- Carries the magnet ring of a small brushless motor and drives a belt pinion. All positions are from the pinion end of the shaft.
- Pinion: bore 5 mm, from 0 to 19.8 mm; its set screw sits in the first 7 mm. The belt's middle is at 13.5 mm.
- Bearings: 8 x 16 x 5 mm, at 22 to 27 and at 47 to 52 mm.
- Magnet ring: bore 26 mm, from 26.5 to 44.5 mm, slid on from the pinion end.
- A 22 mm fixed boss round the front bearing ends at 27 mm; another round the rear one starts at 47 mm.
- Torque 1.2 N m at peak, both ways; belt pull 180 N; about 650 rpm.
- Dry, inside a closed can.
- 60 a year.

The pinion's 5 mm bore sets the weakest place. Where the nose leaves the pinion, the belt pulls 6.3 mm away: 180 x 6.3 / 12.2 mm³ = 93 MPa of bending that reverses at each turn, with 49 MPa of shear from the torque. The step up to the journal is a notch at that very place: with the 0.2 mm corner radius that a turning tool leaves, it raises the bending about 2.2 times and the shear 1.8 times, to 205 and 88 MPa, or 255 MPa together. A mild steel bears only some 180 MPa of reversing bending, quenched and tempered 42CrMo4 about 400 MPa as turned, so the shaft is of the latter.

The magnet ring sits on a 25.97 mm hub, which leaves 0.03 mm for adhesive, and stops against a collar 1.5 mm thick. The hub starts at 31 mm, clear of the front bearing's boss, and the ring reaches forward over the gap.

Both journals are 8.008 mm, a light press in the bearings, and end at 10 mm shoulders that touch only the inner rings. A flat over the first 7 mm takes the pinion's set screw. Every surface but the flat is round, so the shaft is turned from bar, with the rear journal cut while a collet holds the hub.

The model, in build123d:

```python
"""Motor shaft. Its pinion end is at z = 36, and z runs from there toward the rear bearing."""

import math
from build123d import *

LEAD_IN = 0.5  # chamfer on the hub's front edge, where the magnet ring slides on


def outline(corners):
    """A flat figure through corners (x, y), or (x, y, radius) where one is rounded."""
    with BuildSketch() as figure:
        Polygon(*[c[:2] for c in corners], align=None)
        for x, y, radius in (c for c in corners if len(c) == 3):
            fillet(figure.vertices().sort_by_distance((x, y, 0))[0], radius)
    return figure.sketch


def chamfered(profile):
    """The points of a turned profile whose corners are (radius, z), or (radius, z, chamfer)."""
    points = []
    for before, corner, after in zip(profile[-1:] + profile[:-1], profile, profile[1:] + profile[:1]):
        for other in (before, after) if len(corner) == 3 else (None,):
            share = corner[2] / math.dist(corner[:2], other[:2]) if other else 0
            points.append(tuple(c + (o - c) * share for c, o in zip(corner[:2], other or corner)))
    return points


def section(profile):
    """A turned profile as the sketch that is revolved about Z."""
    return Plane.XZ * outline(chamfered(profile))


MOTOR_TOP = 89
MOTOR_BEARING = (8, 16, 5)
PRESS = 0.008
STACK = 14
STACK_LOW = 64.5
ROTOR_BORE = 26
ROTOR_TOP = STACK_LOW + STACK + 2
FRONT_BEARING_LOW = 58
REAR_BEARING_LOW = 83
PINION_BORE, PINION_LOW, PINION_HUB, PINION_FLANGE, PINION_FACE, PINION_FLAT = 5, 36, 7, 1.2, 10.4, 2
PINION_TOP = PINION_LOW + PINION_HUB + 2 * PINION_FLANGE + PINION_FACE


def motor_shaft_profile():
    nose, journal, hub, shoulder = PINION_BORE / 2 - 0.005, (MOTOR_BEARING[0] + PRESS) / 2, ROTOR_BORE / 2 - 0.015, FRONT_BEARING_LOW + MOTOR_BEARING[2]
    front = [(0, PINION_LOW), (nose, PINION_LOW, 0.3), (nose, PINION_TOP), (journal, PINION_TOP, 0.3), (journal, shoulder), (5, shoulder), (5, 67), (hub, 67, LEAD_IN)]
    rear = [(hub, ROTOR_TOP), (hub + 1.5, ROTOR_TOP), (hub + 1.5, ROTOR_TOP + 1.5), (5, ROTOR_TOP + 1.5), (5, REAR_BEARING_LOW), (journal, REAR_BEARING_LOW)]
    return [*front, *rear, (journal, MOTOR_TOP - 1, 0.3), (0, MOTOR_TOP - 1)]


with BuildPart() as shaft:
    revolve(section(motor_shaft_profile()), Axis.Z)
    with Locations((PINION_FLAT, 0, PINION_LOW)):  # flat for the pinion's set screw
        Box(PINION_BORE, PINION_BORE, PINION_HUB, align=(Align.MIN, Align.CENTER, Align.MIN), mode=Mode.SUBTRACT)

result = shaft.part
```
